Each wheel of a washing robot has small free-running rollers round its rim. This part is the roller's inside: it turns on a fixed stainless sleeve and carries a moulded tyre.

The sleeve is 6.35 mm in diameter and 49 mm long, clamped between two steel tabs. The tyre is 46 mm long, centred between the tabs, and 15 mm in diameter at its ends. It needs at least 2.5 mm of its own material there. The tyre must not rub on the tabs.

One roller may carry 180 N. It runs slowly, without grease, in hot water and grit, and it must never seize after a day's soaking. Quantity: 12,000 a year, so keep it simple.

A plain bearing that runs wet and without grease suits nylon, and at 12,000 a year the cheapest shape is a tube cut to length. So the core is PA6 tube, 9.5 mm outside and 6.6 mm inside, sawn to 47 mm.

The bore leaves 0.25 mm on the sleeve. The load spreads over 6.35 x 47 mm, which is 0.6 MPa. The outside leaves the tyre 2.75 mm at its ends.

Length is the critical size. At 47 mm the core stands 0.5 mm out of the tyre at each end, so nylon meets the steel tabs and the tyre doesn't. It has 2 mm of end play, because nylon swells: soaked and hot, the core grows by up to about 1.6 mm. A core cut to fill the 49 mm would jam.

The model, in CadQuery:

```python
"""Roller core."""

import cadquery as cq

CORE_D = 9.5
CORE_BORE = 6.6
CORE_L = 47


result = (
    cq.Workplane("XY")
    .workplane(offset=-CORE_L / 2)
    .circle(CORE_D / 2)
    .circle(CORE_BORE / 2)
    .extrude(CORE_L)
)
```
